An outdoor, fan-cooled 1 kW motor needs its rear end closed. Distances run along the axis from the housing's end face, rearward positive. The housing has a 125 mm bore and four M5 threads on a 143 mm circle, and its cooling fins lie between radii of 67 and 77 mm. A 35 x 11 mm bearing has its inner face at -3.5, and a 30 x 7 mm shaft seal sits behind it. Inside, at -4, an 8 N m brake is held by three M5 screws on a 90 mm circle, and a sensor board by two M3 posts 55.5 mm from the axis. Seen along the axis, one brake screw and the cowl's screws lie midway between the housing's M5 threads, and the posts 36 degrees to either side of the point opposite that brake screw. A fan turns from +19 rearward. Its cowl, 161 mm inside, is held by four radial M4 screws at +7. Annual quantity: 400.

Bearing, seal and housing spigot must share one axis, so I turn them on one piece of 6061-T6 bar. It is light, carries heat away from the brake and needs no casting pattern at this number.

The spigot is 4 mm long and a slip fit in the housing. The flange is 14 mm thick, enough for the cowl's M4 threads in its rim, and 160.2 mm across to fill the cowl. Bearing and seal together need more depth than that, so a 42 mm boss stands 3 mm out at the back and stops 2 mm short of the fan. A step of 27 mm bore between the two seats clears the bearing's inner ring.

A full flange would block the fan's air. I mill eight scallops of 14 mm radius into the rim, down to the roots of the fins. The four tie screws pass through the lands between them. The brake's torque is only 59 N a screw, so M5 threads in aluminium hold it.

The part in CadQuery (millimetres):

```python
"""Rear shield. Z runs forward along the motor's axis, and the housing's end face lies at Z = -192."""

import math
import cadquery as cq

SIDES = (-1, 1)
LEAD = 0.5  # chamfer on turned edges
CLEAR = {3: 3.4, 4: 4.5, 5: 5.5, 6: 6.6, 8: 9, 10: 11}  # clearance holes
B6202 = (15, 35, 11, 21.4)
SEAL_W = 7
FAN_SEAL = (15, 30)
SHIELD_T = 20
HOUSING_L = 172
HOUSING_END = -SHIELD_T - HOUSING_L
TIE_PCD = 143
STATOR_D = 125
SHIELD_REGISTER = STATOR_D - 0.04
REAR_REGISTER = 4
REAR_D, REAR_T, SCALLOP_R, SCALLOP_AT = 160.2, 14, 14, 81  # cooling air passes the scallops
REAR_FACE, REAR_BACK = HOUSING_END + REAR_REGISTER, HOUSING_END - REAR_T
REAR_BOSS_D, REAR_BOSS_Z = 42, REAR_BACK - 3  # takes the fan end's seal
BRAKE_PCD = 90
HALL_POST_R = 55.5
HALL_POST_ANGLE = 36
COWL_SCREW_Z = HOUSING_END - REAR_T / 2


def polar(r, angle):
    return r * math.cos(math.radians(angle)), r * math.sin(math.radians(angle))


def square_pattern(pcd):
    """Four holes at 45 degrees to the axes."""
    return [polar(pcd / 2, 45 + 90 * k) for k in range(4)]


def relief(bearing):
    """Diameter that clears the turning inner ring."""
    return bearing[1] - 8


TIE_HOLES = square_pattern(TIE_PCD)
BRAKE_SCREWS = [polar(BRAKE_PCD / 2, 120 * k) for k in range(3)]
HALL_POSTS = [polar(HALL_POST_R, 180 + s * HALL_POST_ANGLE) for s in SIDES]
REAR_SEAT_Z = REAR_FACE - 0.5  # the inner face of the rear bearing


def radial(angle, r, z):
    """A place on a round face, with Z pointing outward."""
    return cq.Plane(origin=(*polar(r, angle), z), xDir=(0, 0, 1), normal=(*polar(1, angle), 0))


# flange, register and boss
shield = (
    cq.Workplane("XY", origin=(0, 0, REAR_BACK))
    .circle(REAR_D / 2).extrude(REAR_T)
    .edges("%CIRCLE").chamfer(LEAD)
    .faces(">Z").workplane().circle(SHIELD_REGISTER / 2).extrude(REAR_REGISTER)
    .faces("<Z").workplane().circle(REAR_BOSS_D / 2).extrude(REAR_BACK - REAR_BOSS_Z)
)

# bearing seat in front, seal seat behind
shield = (
    shield
    .faces(">Z").workplane()
    .cboreHole(relief(B6202), B6202[1], REAR_FACE - (REAR_SEAT_Z - B6202[2] - 0.5))
    .faces("<Z").workplane().hole(FAN_SEAL[1], SEAL_W + LEAD)
    .faces("<Z or >Z").edges("%CIRCLE").chamfer(LEAD)
    .edges("%CIRCLE").edges(cq.selectors.RadiusNthSelector(0)).chamfer(LEAD)
)

shield = (
    shield
    .faces(">Z").workplane(origin=(0, 0, REAR_FACE))
    .polarArray(SCALLOP_AT, 22.5, 360, 8).hole(2 * SCALLOP_R)
    .pushPoints(TIE_HOLES).hole(CLEAR[5])
    .pushPoints(BRAKE_SCREWS).hole(5)  # M5
    .pushPoints(HALL_POSTS).hole(3, 8)  # M3
)

for k in range(4):  # M4
    shield = shield.cut(cq.Workplane(radial(90 * k, REAR_D / 2, COWL_SCREW_Z)).circle(2).extrude(-9))

result = shield
```
